The battery pack in our floor robot must not rattle, and this piece takes up the play above it. The pack is 135 mm long, 37.5 mm square and weighs 400 g. It is pushed up into its bay from below and then rests on a flat hatch. That leaves 1.3 mm between its top face and the roof of the bay. The roof is flat, 136 x 38 mm, with 1 mm radii along its edges.

The pack should be held only on its two end sections. Each is 22 mm long, and its top is flat over the middle 19.5 mm of the width. Between them lie cells in thin wrap. It is dry in there, and warm during charging. One piece goes over each end, so we need 120,000 a year.

The gap is 1.3 mm and will vary with the pack's wrap and two mouldings, so the piece has to be soft. I take foam 2 mm thick. It is squeezed by 0.7 mm, about a third, and still presses if the gap grows by a few tenths. For that it must not stay flat after years in the warmth, so the foam is a fine-celled polyurethane with low compression set, not polyethylene.

In length, 18 mm leaves 2 mm free at each end of the 22 mm section, so the pad never bears on the bare cells. In width, 24 mm covers the whole flat of 19.5 and stays well clear of the radii at the roof's edges.

A flat piece with one outline is die-cut from strip. The strip has adhesive on one face, which sticks the pad to the roof of the bay; a loose pad would drop out before the pack is in. The corners have a radius of 1 mm.

The part in CadQuery (millimetres):

```python
"""Battery pad."""

import cadquery as cq

result = (
    cq.Workplane("XY")
    .rect(18, 24)
    .extrude(2)
    .edges("|Z")
    .fillet(1)
)
```
